- Gives the condenser of a bench chiller its air-side surface. About 695 W must pass to room air of up to 22 °C, which needs at least 0.8 m².
- Sits in a steel duct, 127 mm wide between its tube plates and 264.5 mm high. Heights start at the duct floor, depths at the front edge of the tube plates. Depths from 18 to 73 mm are free; behind them, two screw points rise 6.5 mm from the floor.
- Twenty copper tubes cross the duct from plate to plate at 25 mm pitch. The front row is 31 mm deep, at heights from 13.5 to 238.5 mm. The rear row is 52.7 mm deep, at heights from 26 to 251 mm.
- The tubes are 9 mm when laced through, then expanded to 9.5 mm.
- Two fans behind draw roughly 185 m³/h through it.
- Users vacuum dust off the front monthly.
- 400 packs a year.

The duct is only 127 mm wide, so the surface has to come from many thin fins. I press them from 0.15 mm aluminium 3003-H14, which conducts well and takes a drawn collar, then stack and paint them.

Forty-five fins of 44 × 262.5 mm give 45 × 2 × (44 × 262.5 − 20 × 70.9) = 0.91 m². At 3.3 mm pitch only 39 would fit, with 0.79 m², so the pitch is 2.8 mm. That leaves 2.65 mm of air between fins.

Each fin but the last has twenty collars of 9.4 mm bore. They space it from the next fin and give the tube a band to grip instead of a 0.15 mm edge. The bore leaves 0.4 mm of play for lacing. Expansion to 9.5 mm takes that up and stretches the collar by another 0.1 mm, so that it grips the tube and carries its heat. The tube would only just fill a 9.5 mm bore, with no interference to do either.

The stack is 123.4 mm long and clears each tube plate by 1.8 mm. Above and below, 1 mm gaps let it slide in while little air slips round the fins.

CAD program (CadQuery, mm):

```python
"""Fin pack. x is the brief's depth plus 10, y its height plus 19; z runs along the tubes from the first fin's outer face."""

import math
import cadquery as cq

FIN_T, FIN_PITCH, FINS = 0.15, 2.8, 45
BORE_D = 9.4  # the tubes are expanded to 9.5 in it
TUBE_PITCH = 25
TUBES = 10
ROW_PITCH = TUBE_PITCH * math.sin(math.radians(60))
ROWS = [[(41 + row * ROW_PITCH, 32.5 + (k + row / 2) * TUBE_PITCH) for k in range(TUBES)] for row in (0, 1)]
FIN_YS, FIN_ZS = (30, 74), (20, 282.5)

pack = (
    cq.Workplane("XY")
    .pushPoints([(sum(FIN_YS) / 2, sum(FIN_ZS) / 2, k * FIN_PITCH) for k in range(FINS)])
    .box(FIN_YS[1] - FIN_YS[0], FIN_ZS[1] - FIN_ZS[0], FIN_T, centered=(True, True, False))
)
collars = (
    cq.Workplane("XY")
    .pushPoints(ROWS[0] + ROWS[1])
    .circle(BORE_D / 2 + FIN_T)
    .extrude((FINS - 1) * FIN_PITCH + FIN_T / 2)
)
bores = (
    cq.Workplane("XY")
    .pushPoints(ROWS[0] + ROWS[1])
    .circle(BORE_D / 2)
    .extrude(FINS * FIN_PITCH)
)

result = pack.union(collars).cut(bores)
```
